A motor controller's circuit board needs a floor that carries it and takes its heat to the deck below. Coordinates are from the centre of the floor's underside.

- The deck has M4 threads at (±42, ±64).
- The board is 132 × 110 mm. Its underside lies 6 mm above the deck, and its M3 screws are at (−14, ±50) and (48, ±50).
- The hot parts cover 40 × 108 mm, centred on (−45, 0). A soft heat-conducting pad, 3.5 mm thick as cut, goes beneath them and should be squeezed by about 0.5 mm.
- A cover, 139 mm square, stands on the floor's edge. The pad lies wholly to one side of the board's screws, so a rib in the cover bears on the top of the board along its edge at x = −66, and holds it down against the pad.

Quantity is 30 a year. The box sits indoors in still air.

Heat has to spread sideways from one strip and then down into the deck, so the floor is aluminium sheet, 5052, laser-cut and tumbled.

The pad sets the thickness. Squeezed to 3 mm under a board that lies 6 mm up, it leaves 3 mm for the plate. The plate lies flat on the deck over its whole area, with nothing bent or raised underneath.

It is 140 mm square with 5 mm corners, half a millimetre outside the cover all round. Four 4.5 mm holes pass the M4 screws. Four 4.2 mm holes take clinched M3 standoffs, which hold the board without loose nuts under the plate. The nearest hole lies more than 7 mm outside the pad, so the heat path is not interrupted.

CAD program (CadQuery, mm):

```python
"""Controller base."""

import cadquery as cq

CLEAR = {3: 3.4, 4: 4.5, 5: 5.5, 6: 6.6, 8: 9}
STANDOFF_HOLE = 4.2
BASE_T = 3
CONTROLLER_SQ = 140
CONTROLLER_MOUNTS = [(x, y) for x in (-42, 42) for y in (-64, 64)]
CONTROLLER_STANDOFFS = [(x, y) for x in (-14, 48) for y in (-50, 50)]

result = (
    cq.Workplane("XY")
    .rect(CONTROLLER_SQ, CONTROLLER_SQ)
    .extrude(BASE_T)
    .edges("|Z")
    .fillet(5)
    .faces(">Z")
    .workplane(origin=(0, 0, BASE_T))
    .pushPoints(CONTROLLER_MOUNTS)
    .hole(CLEAR[4])
    .faces(">Z")
    .workplane(origin=(0, 0, BASE_T))
    .pushPoints(CONTROLLER_STANDOFFS)
    .hole(STANDOFF_HOLE)
)
```
